Twelve countersunk M3 screws sit in a groove round each end of a robot's arm tube. Design the band that covers them, so that the nightly wipe-down leaves no dirt in their sockets. The groove's floor is 112.6 mm in diameter, and the groove is 7.5 mm wide; the tube beside it is 115 mm across. Measured from the tube's end face, the groove runs from 6 to 13.5 mm. Nothing turns here and the band carries no load, but it must stay put when rubbed with a cloth. At one end it goes on last, over a housing whose section is about 122 by 130 mm. It must come off again for service. Expect steam, splashes and cooking fat. We use 1,200 a year.

The band has to pass a housing up to 504 mm round and then close on a 354 mm groove, so it must be an elastic, endless ring. Moulded at about 351 mm round, it stretches some 44 % on the way, which rubber bears easily. NBR also stands cooking fat. Compression moulding suits a plain ring of this size.

The section is a rectangle, 7.5 mm wide to fill the groove and 1.6 mm thick. The inside is moulded to 111.6 mm, 1 mm under the groove's floor, so the band stays about 0.9 % stretched and grips. The groove's flanks keep it from sliding, so it needs no lip or glue. It stands about 0.4 mm proud of the tube, enough for a fingertip to roll it out.

CAD program (OpenSCAD, mm):

```openscad
// Large tube band.

$fn = 256;

TUBE_R = 57.5;
TUBE_LIP = 6;
TUBE_BAND = 7.5;
BAND_T = 1.6;
BAND_SEAT = 1.2;
TUBE_BAND_STRETCH = 0.5;

eps = 0.01;

module ring(r0, r1, z0, z1) {
    translate([0, 0, z0])
        difference() {
            cylinder(r = r1, h = z1 - z0);
            translate([0, 0, -eps])
                cylinder(r = r0, h = z1 - z0 + 2 * eps);
        }
}

r = TUBE_R - BAND_SEAT - TUBE_BAND_STRETCH;

ring(r, r + BAND_T, TUBE_LIP, TUBE_LIP + TUBE_BAND);
```
